- Job: the vessel of a disposable spin filter column. It hangs in a microcentrifuge tube, holds at least 0.6 ml above a filter disc and drains into the tube.
- Datum: barrel axis and top face, on which the cap lands.
- Tube: mouth 8.8 to 9.3 mm, rim 13 mm outside. Reach at most 28 mm below that rim and 5.5 mm above it.
- Cap plug: 2.6 mm long, shank 9.15 mm; sealing bead 9.4 mm across, widest 2.2 mm down.
- Cap strap: 3.6 mm wide, ending 0.35 mm thick in the top face's plane, outer side 10.5 mm from the axis. It must stay tied there and fold 180°.
- Filter disc: soft, 7.1 x 2 mm, held down by a ring 7.05 mm across and 2 mm high.
- Worst load at 20,000 x g: 30 bar inside, 140 N on the disc, 310 N on the tube's rim.
- 4 to 40 °C; water, salt buffers, ethanol; liquid level visible.
- 5 million a year.

The tie that folds 180° settles material and process: natural medical polypropylene, injection moulded in one shot with the cap, with a living hinge between them.

The barrel is 8.65 mm at most, 8.77 over four centring ribs, and so enters an 8.8 mm mouth at nominal size. The bore tapers from 7.25 to 6.9 mm: disc and ring drop in freely, then tighten lower down. The wall is 0.71 to 0.78 mm, and 30 bar gives 15 MPa of hoop stress.

A ledge with its rounded corner and six ribs carry the disc on 26 mm², or 5.4 MPa; the liquid drains between the ribs to a 2 mm outlet. An 11 mm collar rests on the tube, with two grooves across its shoulder for escaping air.

The mouth flares to 9.9 mm to catch the plug, narrows to a 9.2 mm lip and opens to a 9.3 mm seat, 0.1 mm tight on the bead.

The weak spots are the barrel's lower corner and the shoulder's root. With a radius of 0.2 mm in the bore's bottom corner and 1.2 mm of plastic above the root, both would reach an estimated 27 MPa at 20,000 x g. Polypropylene yields at about 25 MPa at 40 °C, so the vessel would miss its load there by some 2 MPa.

The corner therefore has a radius of 0.5 mm, in which the soft disc still beds, its edge giving 0.2 mm. That thickens the corner from 0.96 to 1.08 mm. The disc's 140 N pulls there on the barrel's 18.7 mm², which makes 7.5 MPa at either radius; the other 19.5 MPa is bending, which falls with the square: 7.5 + 19.5 x (0.96/1.08)² = 23 MPa, less what the gentler curve takes off.

The shoulder sits low enough to leave 1.7 mm of plastic above its root. Some 230 N pulls there on the barrel's 17.8 mm², which makes 13 MPa at either thickness; the other 14 MPa is bending. That gives 13 + 14 x (1.2/1.7)² = 20 MPa, or 23 if the bending falls only in step with the thickness. Both spots thus stay below yield at 40 °C. The body stands 4.7 mm above the tube's rim, within the 5.5 allowed.

The model, in CadQuery:

```python
"""Body. Heights are above the spout's tip; the brief's top face is at z = RIM."""

from math import atan2, cos, radians, sin, tan
import cadquery as cq

DRAFT = 1  # degrees, on short walls
EDGE_R = 0.2
SPOUT_D, SPOUT_H = 4.2, 3.4
CONE_TOP, CONE_R = 4.9, 1
BARREL_TOP_D = 8.65  # hangs loose in a 1.5 or 2 ml tube, whose mouth is 8.8 to 9.3
BARREL_LOW_D = 8.45  # little draft will do: the barrel shrinks away from its cavity
SHOULDER, COLLAR_D = 23.9, 11  # rests on that tube's rim; 1.7 of plastic above its root bears the spin
RIM, FLANGE_D, FLANGE_T = 28.6, 12.3, 1.5
COLLAR_TOP = RIM - FLANGE_T
GUIDES, GUIDE_H, GUIDE_W, GUIDE_L, GUIDE_LEAD = 4, 0.05, 0.6, 4.7, 1.7  # ribs that centre it and let air by
VENTS, VENT_R, VENT_DEPTH = 2, 0.5, 0.3  # round grooves in the shoulder let the tube's air out
VENT_START = BARREL_TOP_D / 2 + 0.01  # they run in to the barrel, so that no tube's rim shuts them
OUTLET_D, THROAT = 2, 3.5  # the inner cone runs from THROAT up to the ledge
FLOOR, LEDGE_BORE = 5.5, 4.6  # a flat ledge carries the filter, whose edge beds in the corner's fillet
FOOT_R = 0.5  # that fillet; at 0.2 the corner would yield in a warm spin
RIBS, RIB_W = 6, 0.7  # level with the ledge, they carry its middle
BORE_LOW_D, BORE_TOP_D, BORE_TOP = 6.9, 7.25, 25.4
MOUTH_D, MOUTH_DEPTH = 9.3, 2.9
MOUTH_LEAD, MOUTH_FLARE, MOUTH_EASE = 0.5, 0.3, 0.05  # lead-in, then a slow ramp down to the lip
LIP_D, LIP_DEPTH, LIP_BACK = 9.2, 1.85, 0.15  # the plug's bead clicks in under it
CAP_T = FLANGE_T
PLUG_L = 2.6
BEAD_H = 0.8
BEAD_DEPTH = PLUG_L - BEAD_H / 2
STRAP_W, STRAP_T = 3.6, 0.9
STRAP_ROOT, BOW_START, NOTCH_START, FOLD = 5.2, 6.6, 9.1, 10.5
WEB_T, WEB_R, FOLD_R = 0.35, 0.4, 0.2  # living hinge, its blends and the radius inside its fold
CAP_SHUT = (0, 0, RIM)


def lean(height):
    """What a wall of this height loses to draft."""
    return height * tan(radians(DRAFT))


def strap_leg():
    """The body's half of the strap, upside down, from its root to the fold's plane z = 0."""
    face, eye = CAP_T - STRAP_T, FOLD - WEB_T - FOLD_R
    nose, crest = (FOLD - WEB_T / 2, WEB_T), (NOTCH_START, 0)
    # The lower bow leaves BOW_START level and drops to the crest
    half_angle = atan2(face, NOTCH_START - BOW_START)
    bow_r = (NOTCH_START - BOW_START) / sin(2 * half_angle)
    bow_middle = (BOW_START + bow_r * sin(half_angle), face - bow_r * (1 - cos(half_angle)))
    fold_middle = (eye + FOLD_R * cos(radians(45)), FOLD_R * sin(radians(45)))
    return (
        cq.Workplane("XZ")
        .moveTo(BOW_START, face)
        .lineTo(STRAP_ROOT, face)
        .lineTo(STRAP_ROOT, CAP_T)
        .lineTo(BOW_START, CAP_T)
        .tangentArcPoint(nose, relative=False)
        .lineTo(FOLD, WEB_T)
        .lineTo(FOLD, 0)
        .lineTo(eye + FOLD_R, 0)
        .threePointArc(fold_middle, (eye, FOLD_R))
        .lineTo(*crest)
        .threePointArc(bow_middle, (BOW_START, face))
        .close()
        .extrude(STRAP_W / 2, both=True)
        .edges(cq.selectors.NearestToPointSelector((nose[0], 0, nose[1])))
        .fillet(WEB_R)
        .edges(cq.selectors.NearestToPointSelector((crest[0], 0, crest[1])))
        .fillet(WEB_R)
    )


tip = (SPOUT_D / 2 - lean(SPOUT_H), 0)
spout_root = (SPOUT_D / 2, SPOUT_H)
knee = (BARREL_LOW_D / 2, CONE_TOP)
barrel_top = (BARREL_TOP_D / 2, SHOULDER)
shoulder = (COLLAR_D / 2 - lean(COLLAR_TOP - SHOULDER), SHOULDER)
collar_top = (COLLAR_D / 2, COLLAR_TOP)
flange = (FLANGE_D / 2 - lean(FLANGE_T), COLLAR_TOP)
mouth = ((MOUTH_D / 2 + MOUTH_FLARE, RIM), (MOUTH_D / 2 + MOUTH_EASE, RIM - MOUTH_LEAD),
         (LIP_D / 2, RIM - LIP_DEPTH), (MOUTH_D / 2, RIM - LIP_DEPTH - LIP_BACK))
step = (MOUTH_D / 2 - lean(MOUTH_DEPTH - BEAD_DEPTH), RIM - MOUTH_DEPTH)
bore_top, bore_foot, ledge = (BORE_TOP_D / 2, BORE_TOP), (BORE_LOW_D / 2, FLOOR), (LEDGE_BORE / 2, FLOOR)
throat = (OUTLET_D / 2 + lean(THROAT), THROAT)

wall = cq.Sketch().polygon([
    (OUTLET_D / 2, 0), tip, spout_root, knee, barrel_top, shoulder, collar_top, flange,
    (FLANGE_D / 2, RIM), *mouth, step, bore_top, bore_foot, ledge, throat, (OUTLET_D / 2, 0),
])
wall = wall.vertices(cq.selectors.NearestToPointSelector((*knee, 0))).fillet(CONE_R).reset()
wall = wall.vertices(cq.selectors.NearestToPointSelector((*bore_foot, 0))).fillet(FOOT_R).reset()
for corner in (tip, spout_root, barrel_top, shoulder, collar_top, flange, step, bore_top):
    wall = wall.vertices(cq.selectors.NearestToPointSelector((*corner, 0))).fillet(EDGE_R).reset()
body = cq.Workplane("XZ").placeSketch(wall).revolve(360, (0, 0, 0), (0, 1, 0))

# Floor ribs, with drains between them
rib = (
    cq.Workplane("XZ")
    .polyline([throat, (ledge[0] + EDGE_R, FLOOR), (throat[0] + lean(FLOOR - THROAT), FLOOR)])
    .close()
    .extrude(RIB_W / 2, both=True)
)
for i in range(RIBS):
    body = body.union(rib.rotate((0, 0, 0), (0, 0, 1), 90 + i * 360 / RIBS))

# Guide ribs under the collar
taper = (BARREL_TOP_D - BARREL_LOW_D) / 2 / (SHOULDER - CONE_TOP)
sections = []
for drop, proud in ((0, GUIDE_H), (GUIDE_L - GUIDE_LEAD, GUIDE_H), (GUIDE_L, -GUIDE_H / 2)):
    crown = BARREL_TOP_D / 2 - taper * drop + proud
    sections.append(
        cq.Workplane("XY", origin=(crown - GUIDE_W / 4, 0, SHOULDER - drop))
        .rect(GUIDE_W / 2, GUIDE_W - 2 * lean(drop))
        .val()
    )
guide = cq.Workplane(obj=cq.Solid.makeLoft(sections, True))
for i in range(GUIDES):
    body = body.union(guide.rotate((0, 0, 0), (0, 0, 1), 45 + i * 360 / GUIDES))

# Vents across the shoulder
vent_l = 2 * (COLLAR_D / 2 - VENT_START)
vent = (
    cq.Workplane("XY", origin=(VENT_START, 0, SHOULDER + VENT_DEPTH - VENT_R))
    .moveTo(0, 0)
    .threePointArc((VENT_R * (1 - cos(radians(45))), VENT_R * sin(radians(45))), (VENT_R, VENT_R))
    .lineTo(vent_l, VENT_R)
    .lineTo(vent_l, 0)
    .close()
    .revolve(360, (0, 0, 0), (1, 0, 0))
)
for i in range(VENTS):
    body = body.cut(vent.rotate((0, 0, 0), (0, 0, 1), i * 360 / VENTS))

body = body.union(strap_leg().rotate((0, 0, 0), (1, 0, 0), 180).translate(CAP_SHUT))

result = body
```
